A coffee mill's grind setting is held by a small part that locks the adjusting nut to the spindle. The user lifts it off to change the setting. Depths are below the crank's upper face, radii from the spindle's axis.

- The spindle's 5 mm square stands 1 mm above the crank. A cap nut, 12 mm across, clamps this part on the crank and must not meet the square first.
- The crank is 13 mm wide at the hub and 3 mm thick.
- The adjusting nut has a notched rim, 25.5 mm across and 4 mm thick. Its five notches are 6.6 mm wide, with roots at 7.5 mm radius.
- The rim's upper face is 15.6 to 18.6 mm deep over the working range. The part must lock throughout.
- A fixed collar lies below, at 35.8 mm or more.
- The nut's drag puts about 23 N sideways on the part at the notch.
- 400 a year.

A bent piece of sheet does the whole job: a flat head on the square and one leg down into a notch.

It is mild steel, 1.5 mm thick. That leaves the head 0.5 mm above the end of the square, so the cap nut always clamps it. The hole is 5.3 mm, free enough to lift off by hand.

The leg's inner face is 9 mm from the axis, outside the crank's edge at 6.5 mm and the notch roots at 7.5 mm. It is 6 mm wide, with 0.3 mm a side in the notch, and reaches 29 mm deep. So it passes right through the rim at both ends of the range and stays clear of the collar.

Near the bend it widens to 16 mm. At the narrow part, 23 N on an 11 mm lever gives only about 28 MPa.

The blank is laser cut, bent once with a 1.5 mm inner radius, tumbled and blackened.

The part in FreeCAD (millimetres):

```python
"""Locking tab."""

import math

import FreeCAD as App
import Part
from FreeCAD import Vector

TAB_HOLE = 5.3
TAB_T, TAB_W, TAB_BACK, TAB_REACH, TAB_BEND_R = 1.5, 16, 7, 9, 1.5
TAB_APRON_H, TAB_LEG_W, TAB_H = 8, 6, 30.5
TAB_LEG = [(TAB_W / 2, -TAB_APRON_H, 2), (TAB_LEG_W / 2, -TAB_APRON_H - 3, 3), (TAB_LEG_W / 2, -TAB_H, 2.5)]  # right half, from the tab's top

half = [(TAB_W / 2, 0)] + [(x, z) for x, z, r in TAB_LEG]
outline = [Vector(x, -TAB_W, z) for x, z in half + [(-x, z) for x, z in half[::-1]]]
front = Part.Face(Part.makePolygon(outline + outline[:1])).extrude(Vector(0, 2 * TAB_W, 0))
for x, z, r in TAB_LEG:
    corners = [
        e for e in front.Edges
        if abs(abs(e.CenterOfMass.x) - x) < 0.1 and abs(e.CenterOfMass.z - z) < 0.1
    ]
    front = front.makeFillet(r, corners)

outer_r = TAB_BEND_R + TAB_T
side_x = -TAB_W / 2
bend = Vector(side_x, -TAB_REACH + TAB_BEND_R, -outer_r)
bend_dir = Vector(0, -math.sqrt(0.5), math.sqrt(0.5))

back_top = Vector(side_x, TAB_BACK, 0)
outer_start = bend + Vector(0, 0, outer_r)
outer_end = bend + Vector(0, -outer_r, 0)
tip_outer = Vector(side_x, -TAB_REACH - TAB_T, -TAB_H)
tip_inner = Vector(side_x, -TAB_REACH, -TAB_H)
inner_start = bend + Vector(0, -TAB_BEND_R, 0)
inner_end = bend + Vector(0, 0, TAB_BEND_R)
back_bottom = Vector(side_x, TAB_BACK, -TAB_T)

profile = Part.Wire([
    Part.makeLine(back_top, outer_start),
    Part.Arc(outer_start, bend + bend_dir * outer_r, outer_end).toShape(),
    Part.makeLine(outer_end, tip_outer),
    Part.makeLine(tip_outer, tip_inner),
    Part.makeLine(tip_inner, inner_start),
    Part.Arc(inner_start, bend + bend_dir * TAB_BEND_R, inner_end).toShape(),
    Part.makeLine(inner_end, back_bottom),
    Part.makeLine(back_bottom, back_top),
])
angle = Part.Face(profile).extrude(Vector(TAB_W, 0, 0))

hole = Part.makeBox(TAB_HOLE, TAB_HOLE, 4 * TAB_T, Vector(-TAB_HOLE / 2, -TAB_HOLE / 2, -2 * TAB_T))
tab = angle.common(front).cut(hole).removeSplitter()

result = tab
Part.show(result)
```
